A hot platen hangs from a press ram by one horizontal pin. The pin must carry the pressing load, let the platen rock by 2.5° and come out by hand when the platen is taken off.

From left to right, measured from the bracket's middle:

- bracket's left wall, from -61.5 to -56.5 mm, 14 mm hole;
- aluminium block on the ram, from -55.5 to 56.5 mm, 12 mm bore;
- bracket's right wall, from 56.5 to 61.5 mm, 12 mm hole;
- a disc spring on the right wall, 12.2 mm bore, 1.6 mm high when free, to be held at 1.2 mm.

A hand knob with an M8 bush goes on each end. Tightening them must not clamp the bracket. The pin is drawn out to the left.

The load is 11.8 kN, shared by the two walls, near a platen at 200 °C. We need 400 a year.

The knobs must tighten on the pin itself, not on the bracket, so the pin has a shoulder at each end, 62.7 mm from the middle. That is 1.2 mm outside each wall: free play on the left, and just the disc spring's working height on the right.

The shank is 11.95 mm. At the left it steps up to a 13.95 mm head, which passes through the wall's larger hole and stops against the block. The spring pulls the head onto the block, so the pin stays put. With the right knob off, it draws out to the left.

The M8 ends have a 6.4 mm relief beside the shoulder, so the knobs seat fully.

Shear is 5,900 N / 112 mm² = 53 MPa. The worst bending is at the step, 3.5 mm from the left wall's middle: 5,900 × 3.5 / 168 mm³ = 123 MPa. Turned 42CrMo4, blackened, has ample reserve for repeated loads.

The part in CadQuery (millimetres):

```python
"""Cross pin."""

import cadquery as cq

PLAY = 0.05
YOKE_T = 5
BLOCK_W = 112
YOKE_PLAY, DISC_GAP = 1, 1.2  # the play is all on the left: a disc spring, 1.6 free, under the release knob presses the right wall on the block
YOKE_W = BLOCK_W + YOKE_PLAY + 2 * YOKE_T
CROSS_PIN_D = 12
CROSS_PIN_HEAD = 14
CROSS_PIN_L = YOKE_W + 2 * DISC_GAP
CROSS_PIN_END = 10


def turned(*profile):
    """A solid of revolution about z through (diameter, z) corners."""
    return (
        cq.Workplane("XZ")
        .polyline([(d / 2, z) for d, z in profile])
        .close()
        .revolve(360, (0, 0, 0), (0, 1, 0))
    )


def cross_pin_profile():
    """From left to right: M8 end, relief, head, shank, relief, M8 end."""
    d, head, half, shoulder = CROSS_PIN_D - PLAY, CROSS_PIN_HEAD - PLAY, CROSS_PIN_L / 2, (YOKE_PLAY - BLOCK_W) / 2
    end = [(6.4, half), (6.4, half + 2.5), (8, half + 2.5), (8, half + CROSS_PIN_END - 1), (6, half + CROSS_PIN_END)]
    return [(size, -z) for size, z in end[::-1]] + [(head, -half), (head, shoulder), (d, shoulder), (d, half)] + end


profile = cross_pin_profile()

result = turned((0, profile[0][1]), *profile, (0, profile[-1][1]))
```
